In a toy's battery bay three AA cells lie side by side. This piece joins the end of one cell to the opposite pole of the next.

Measured from the ceiling of its slot and from the slot's middle:
1. The cells' axes lie 5.0 mm below the ceiling and 7.3 mm to either side.
2. The slot is 25.6 mm wide and 0.6 mm thick, open below. The battery door's inner face lies 12.4 mm below the ceiling. The slot's front lips cover 1.3 mm at each side.
3. One cell touches with its plus button. The other touches through a coil spring, 5 mm outside and 4 mm inside, which is soldered on and must be centred.
4. Each cell presses with about 5 N. The current is at most 0.9 A.

The yearly need is 200,000 pieces.

A flat plate that slides up into the slot does the job, so it is stamped from 0.5 mm spring steel strip and nickel plated against corrosion and for soldering. It is 25.2 mm wide and 12.2 high: it fills the slot with 0.2 mm to spare at each side and ends just above the door. A drop of hot melt keeps it from dropping out when the door is off.

Two dimples, 14.6 mm apart, face the cells. Each is 0.6 mm high, 2.6 mm across on top and 3.8 at its foot. The same shape serves both ends: it stands out to meet a plus button, and it fits inside the spring's 4 mm to centre it for soldering. So either dimple can take either pole.

The upper corners are rounded by 1.2 mm, which helps them into the slot. The steel's resistance is no concern: over 14.6 mm, with 6 mm² of section, it stays below a milliohm.

The model, in FreeCAD:

```python
"""Bridge contact."""

import FreeCAD as App
import Part
from FreeCAD import Vector

CELL_PITCH = 14.6
CELL_Z = 26.4
CONTACT_T = 0.5
CONTACT_W = 10.6
CONTACT_Z = (19.2, 31.4)
DIMPLE_D, DIMPLE_H = 2.6, 0.6  # meets a cell's plus, or centres a spring


def flat_contact(width):
    """A flat contact, u across and v up from its lower edge."""
    half, high = width / 2, CONTACT_Z[1] - CONTACT_Z[0]
    plate = Part.makeBox(width, high, CONTACT_T, Vector(-half, 0, 0))
    for v, radius in ((0, 0.5), (high, 1.2)):
        corners = [
            e for e in plate.Edges
            if abs(e.CenterOfMass.z - CONTACT_T / 2) < 1e-6
            and abs(e.CenterOfMass.y - v) < 1e-6
        ]
        plate = plate.makeFillet(radius, corners)
    return plate


def dimples(cells):
    return [((k - (cells - 1) / 2) * CELL_PITCH, CELL_Z - CONTACT_Z[0]) for k in range(cells)]


def dimple_cones(cells, z):
    return [
        Part.makeCone(DIMPLE_D / 2 + DIMPLE_H, DIMPLE_D / 2, DIMPLE_H, Vector(u, v, z))
        for u, v in dimples(cells)
    ]


cells = 2

contact = flat_contact(CONTACT_W + (cells - 1) * CELL_PITCH)
contact = contact.multiFuse(dimple_cones(cells, CONTACT_T)).removeSplitter()
for cone in dimple_cones(cells, 0):
    contact = contact.cut(cone)

result = contact.removeSplitter()
Part.show(result)
```
